Please design the cover for a service opening in the flat roof of an equipment pod. Through the opening a fitter unplugs a cable and works the brake's hand release.

The opening is 122 mm square, and its centre is the datum. Four M5 threads sit in the roof at the corners of a 146 mm square about the same centre. A flat rubber gasket, 168 mm square outside and 2 mm thick, lies between roof and cover and should be squeezed to about 1.6 mm. The cover is out in rain and mud, and gets knocked by tools and boots. It comes off only for service. We need 300 a year.

A flat plate does this job, held by eight screws. I laser-cut it from 1.5 mm S355, whose higher yield helps it shrug off knocks that would dent mild steel.

It is 170 mm square, so it covers the gasket's edge by 1 mm all round. One 5.5 mm hole sits at the middle of each side, 12 mm in from the edge, and one at each corner, 12 mm in from both edges. The corners have a 12 mm radius about the same centres, which keeps an even margin round each screw and leaves no sharp corner for hands.

There is no fold or rim: a flat cover can go on in any of four positions, either way up.

The screws at the middle of the sides are there for the seal. The gasket is to be squeezed by 0.4 mm, and even soft sponge rubber then pushes back with about 0.04 MPa, which is 0.9 N/mm along its 23 mm wide sides. With screws only at the corners, 146 mm apart, half the plate's width (85 × 1.5³ / 12 = 24 mm⁴) would bow by 5 × 0.9 × 146⁴ / (384 × 210 000 × 24) = 1.1 mm if the rubber kept up its full push. The push eases as the plate lifts, so the plate would come to rest at 1.1 × 0.4 / (1.1 + 0.4) = 0.3 mm. That would leave the rubber at the middle of each side squeezed by only 0.1 mm, to 1.9 mm instead of 1.6 mm, and a slight wave in the roof would be enough to let rain in.

With screws 73 mm apart, even a strip only as wide as the gasket (23 × 1.5³ / 12 = 6.5 mm⁴) bows by no more than 5 × 0.9 × 73⁴ / (384 × 210 000 × 6.5) = 0.24 mm. As the push eases, it comes to rest at 0.24 × 0.4 / (0.24 + 0.4) = 0.15 mm, so the rubber stays squeezed by about 0.25 mm even midway between screws.

This asks something of two other pieces. I ask the roof's designer for four more M5 threads, one at the middle of each side of the opening, 73 mm from its centre. I ask the gasket's designer for four more 5.5 mm holes to match, and for soft closed-cell sponge rubber.

The model, in FreeCAD:

```python
"""Hatch. The opening's centre lies at x = 155, y = 0, and the cover's underside on z = 0."""

import FreeCAD as App
import Part
from FreeCAD import Vector

CLEAR = {4: 4.5, 5: 5.5, 6: 6.6, 8: 9, 10: 11, 12: 13.5, 14: 15.5}  # clearance holes
SHEET = 1.5  # covers
HATCH_X, HATCH_L, HATCH_W, HATCH_RIM = 155, 170, 170, 12
HATCH_SCREWS = [(HATCH_X + sx * (HATCH_L / 2 - HATCH_RIM), sv * (HATCH_W / 2 - HATCH_RIM)) for sx in (-1, 0, 1) for sv in (-1, 0, 1) if sx or sv]  # those at the middle of the sides keep the gasket squeezed


def holes(d, spots):
    """Round holes through the sheet."""
    return [Part.makeCylinder(d / 2, SHEET + 2, Vector(x, y, -1)) for x, y in spots]


hatch = Part.makeBox(HATCH_L, HATCH_W, SHEET, Vector(HATCH_X - HATCH_L / 2, -HATCH_W / 2, 0))
corners = [e for e in hatch.Edges if e.BoundBox.ZLength > SHEET / 2]
hatch = hatch.makeFillet(HATCH_RIM, corners)
hatch = hatch.cut(holes(CLEAR[5], HATCH_SCREWS))

result = hatch
Part.show(result)
```
